This spring blade carries 10 A to a moving contact at one side of a three-pole relay; a second one works on the other side as its mirror image. Distances run forward from the armature's hinge and sideways from the blade's centre line. An insulating clamp grips it up to 15.5 mm, with 2 mm rivets at 5.6 and 12 mm, and the contact's 2 mm shank sits at 27.8 mm. Pressing the contact 0.27 mm past first touch should give 0.3 to 0.5 N. Inboard, the middle blade's edge is 4.3 mm away along the free part and 3.3 mm in the clamp, where a rib's near face stands at 2.05 mm; 1.5 mm of air is required between blades. Outboard the clamp ends at 3 mm and the case at 8.8 mm, a stripped AWG16 lead is soldered between them, and a board stands 31.2 mm forward. Yearly need: 400,000.

The blade must be spring and conductor at once and keep its force when warm, so it is stamped from 0.25 mm beryllium copper.

It is 5.4 mm wide, which leaves 1.6 mm of air to the middle blade. Over the free 12.3 mm its rate is 1.47 N/mm, so 0.27 mm gives 0.40 N at a stress of about 88 MPa.

In the clamp the inner edge steps back to 1.6 mm from the centre line, clear of the rib. Beside a 2.1 mm rivet hole only 0.55 mm² of metal is left. At 10 A this is the blade's hottest place, but it is short and lies between clamping faces.

A tag 3.4 mm wide reaches 6.7 mm outboard, with a 1.7 mm eye at 5 mm, so the lead is soldered outside the clamp. The blank is flat and has no formed features, so the same piece turned over serves the other side. One tool makes both.

The part in FreeCAD (millimetres):

```python
"""Outer blade."""

import FreeCAD as App
import Part
from FreeCAD import Vector
import math

CARRIER_FRONT = -15.5
NOTCH_L = 1.2
FIXING_YS = (-12, -5.6)
RIVET_HOLE = 2.1
POLE_PITCH, CONTACT_Y = 7, -27.8  # a comb gauge spaces the blades while they are riveted and screwed
BLADE_T, BLADE_W, BLADE_TIP = 0.25, 5.4, 2.3
ROOT_W, ROOT_GAP, WIRE_HOLE = 7.4, 1.7, 1.7
SOLDER_TAG_W = 3.4
SOLDER_TAG_L = 4
CONTACT_HOLE = 2.1
OUTER_ROOT_X, NOTCH_END = ROOT_W / 2 + ROOT_GAP, CARRIER_FRONT + NOTCH_L
TIP_Y = CONTACT_Y - BLADE_TIP
SIDE_EYE = (BLADE_W / 2 + SOLDER_TAG_L - SOLDER_TAG_W / 2, FIXING_YS[1])
OUTER_HOLES = [(0, CONTACT_Y, CONTACT_HOLE), *[(0, y, RIVET_HOLE) for y in FIXING_YS], (*SIDE_EYE, WIRE_HOLE)]


def outline(corners):
    """A face from its corners, each (x, y, radius)."""
    points = [Vector(x, y, 0) for x, y, _ in corners]
    arcs = []
    for i, (_, _, r) in enumerate(corners):
        p = points[i]
        to_last = (points[i - 1] - p).normalize()
        to_next = (points[(i + 1) % len(points)] - p).normalize()
        inward = (to_last + to_next).normalize()
        half = to_last.getAngle(to_next) / 2
        setback = r / math.tan(half)
        arcs.append((p + to_last * setback, p + inward * (r / math.sin(half) - r), p + to_next * setback))
    edges = []
    for i, (start, middle, end) in enumerate(arcs):
        edges.append(Part.Arc(start, middle, end).toShape())
        edges.append(Part.LineSegment(end, arcs[(i + 1) % len(arcs)][0]).toShape())
    return Part.Face(Part.Wire(edges))


def outer_blade_edge():
    side, inner, y = BLADE_W / 2, OUTER_ROOT_X - POLE_PITCH, FIXING_YS[1]
    return [(side, TIP_Y, 1.5), (side, y - SOLDER_TAG_W / 2, 0.5), (side + SOLDER_TAG_L, y - SOLDER_TAG_W / 2, 1),
            (side + SOLDER_TAG_L, y + SOLDER_TAG_W / 2, 1), (inner, y + SOLDER_TAG_W / 2, 1), (inner, NOTCH_END - 0.6, 0.8),
            (-side, CARRIER_FRONT - 0.2, 0.8), (-side, TIP_Y, 1.5)]


corners = outer_blade_edge()
holes = OUTER_HOLES
thickness = BLADE_T

piece = outline(corners).extrude(Vector(0, 0, thickness))
for x, y, d in holes:
    piece = piece.cut(Part.makeCylinder(d / 2, thickness, Vector(x, y, 0)))

result = piece
Part.show(result)
```
